Needed: the output piece of a wrist joint, 2,000 a year. It ties the reducer to the next link, which must come off without taking its screws out. z = 0 is the link's mating face, positive toward the reducer.

- Link: pilot Ø70; ten M3 hexagon screws on Ø61, every 30° except 0° and 180°, with Ø6 washers that bear at z = 5. An M3 locating screw comes in radially at 0°, z = 2.5, and reaches 5 mm in.
- Reducer ring: Ø50, bore 37, face at z = 11, eight M3 threads on Ø44, the first at 0°, for screws 12 long.
- Motor shaft: Ø15, ends at z = 9.5; lip seal 15 × 21 × 3.
- Wire-tube hub: disc Ø27.7 × 2.2 flush with z = 0, sleeve Ø15 to z = 8, four M2.5 × 6 screws on Ø20.5 at 45°.
- Housing: its fixed front ring, bore 52, begins at z = 10; a 4 mm thick spanner must pass between it and the flange.

Peak torque is 36 N m.

The link's screws stay in, so the flange gets ten keyholes: Ø7 eyes that pass the heads, and 3.4 mm slots. The link is entered, twisted 11° and tightened. The washers then bear only on the narrow land round each slot's end. At about 2.3 kN a screw that is some 165 MPa, so the material is 7075-T6. Ten screws hold 0.15 × 10 × 2.3 × 30.5 = 105 N m, against 36.

It is turned from bar, and the keyholes are milled. The flange is Ø69.9 by 5 mm. Behind it the body drops to Ø50, which leaves room for screw heads and spanner. A 1.5 mm spigot of Ø36.96 centres it in the reducer ring. The ring's screws are sunk 3.3 mm in front, clear of the link.

The bore has a recess for the hub's disc, Ø15 for its sleeve, and a Ø21 seat, 3 deep, for the seal on the shaft's tip. A threaded hole in the rim takes the locating screw.

The part in CadQuery (millimetres):

```python
"""Output flange 14. z = 0 is the joint's origin; the link's mating face lies at z = -58.5, and z still rises toward the reducer."""

import math
import cadquery as cq

EDGE = 0.5  # lead-in chamfer
SLIP, WIDE_SLIP = 0.04, 0.1  # a pilot in its H7 bore; one of 70 or more
PITCH = {2.5: 0.45, 3: 0.5}
CLEAR = {3: 3.4}
HEAD = {3: 5.5}  # ISO 4762
SUNK = 2.5
HUB_SCREW_LENGTH = 6
LOCATOR, LOCATOR_LENGTH = 3, 8  # the radial screw that clocks a coupling
SPIGOT = 1.5  # of the flange in the circular spline
HUB_DISC = 2.2

tip = (15, 21, 3)  # the motor shaft's front tip; outside and width of the seal on it
tube = 12
hub = 28

neck = 76  # outside of the housing's output end and of its port
front = 47.5  # origin to the front edge
bolt = 3  # thread of the coupling and reducer screws
flange_diameter, thick, circle, places, eye, twist = 70, 5, 61, 12, 7, 11
gap = 5  # behind the flange, for the washer and a standard open-end spanner: 5 thick for M5, else 4
spline = (50, 37, 44, 8)  # circular spline: outside, bore, screw circle, screws
skirt = 4.5  # how far the housing's front edge reaches over the nose ring

seam = 2 * gap + 0.5 - skirt  # from the front edge to the next rim
face = -front - seam - thick  # z of the output flange's mating face
gear_front = -front - seam + gap + 1
back = gear_front + SPIGOT
seal_floor = back - tip[2]  # front of the shaft, and floor of its seal's seat in the flange


def slope(length, angle):
    return length * math.tan(math.radians(angle))


def polar(radius, angle):
    return radius * math.cos(math.radians(angle)), radius * math.sin(math.radians(angle))


def outline(outside, inside):
    """The closed half section (r, z) of a round piece, from its corners (diameter, z, chamfer), each side in rising z."""
    corners = [*outside, *reversed(inside)]
    spots = [cq.Vector(c[0] / 2, c[1], 0) for c in corners]
    points = []
    for k, (corner, spot) in enumerate(zip(corners, spots)):
        if len(corner) == 2:
            points.append(spot)
        else:
            points += [spot + (other - spot).normalized() * corner[2] for other in (spots[k - 1], spots[(k + 1) % len(spots)])]
    return [(p.x, p.y) for p in points]


def tapped(thread, grip):
    """Cutter of a blind thread for a screw that enters by grip, from the origin up."""
    pitch = PITCH[thread]
    depth = round(grip + 2 * pitch, 1)
    core = thread - pitch
    drilled = depth + 2 * pitch
    return (
        cq.Workplane("XZ")
        .polyline([(0, 0), (thread / 2, 0), (thread / 2, depth), (core / 2, depth),
                   (core / 2, drilled), (0, drilled + slope(core / 2, 20))])
        .close()
        .revolve(360, (0, 0, 0), (0, 1, 0))
    )


def keyhole():
    middle, side = circle / 2, CLEAR[bolt] / 2
    inner, outer = middle - side, middle + side
    plane = cq.Workplane("XY", origin=(0, 0, face))
    slot = (
        plane.moveTo(inner, 0)
        .threePointArc(polar(inner, twist / 2), polar(inner, twist))
        .lineTo(*polar(outer, twist))
        .threePointArc(polar(outer, twist / 2), (outer, 0))
        .threePointArc((middle, -side), (inner, 0))
        .close()
        .extrude(thick)
    )
    return slot.union(plane.center(*polar(middle, twist)).circle(eye / 2).extrude(thick))


# The seal in its back runs on the motor shaft's tip, so that tube hub and wire tube lie outside the grease room
rim = flange_diameter - WIDE_SLIP
relief, seat = tip[0] + 1, tip[1]
flange = (
    cq.Workplane("XZ")
    .polyline(outline(
        [(rim, face, EDGE), (rim, face + thick, 0.3), (spline[0], face + thick), (spline[0], gear_front, 0.3),
         (spline[1] - SLIP, gear_front), (spline[1] - SLIP, back, EDGE)],
        [(hub, face, 0.3), (hub, face + HUB_DISC), (tube + 3, face + HUB_DISC, EDGE), (tube + 3, seal_floor - 1),
         (relief, seal_floor - 1), (relief, seal_floor), (seat, seal_floor), (seat, back, 0.3)]))
    .close()
    .revolve(360, (0, 0, 0), (0, 1, 0))
)

# Screws into the circular spline
flange = (
    flange.faces("<Z").workplane(origin=(0, 0, face))
    .polarArray(spline[2] / 2, 0, 360, spline[3])
    .cboreHole(CLEAR[bolt], HEAD[bolt] + 0.5, bolt + 0.3)
)

# Evenly spaced, less the two places on the barrel's crown
slot = keyhole()
for k in range(places):
    if k % (places // 2):
        flange = flange.cut(slot.rotate((0, 0, 0), (0, 0, 1), k * 360 / places))

hub_thread = tapped(SUNK, HUB_SCREW_LENGTH - HUB_DISC).translate(((hub - 7.5) / 2, 0, face + HUB_DISC))
for k in range(4):
    flange = flange.cut(hub_thread.rotate((0, 0, 0), (0, 0, 1), 45 + k * 90))

locator_thread = (
    tapped(LOCATOR, LOCATOR_LENGTH - (neck - flange_diameter) / 2)
    .rotate((0, 0, 0), (0, 1, 0), -90)
    .translate((flange_diameter / 2, 0, face + thick / 2))
)
flange = flange.cut(locator_thread)

result = flange
```
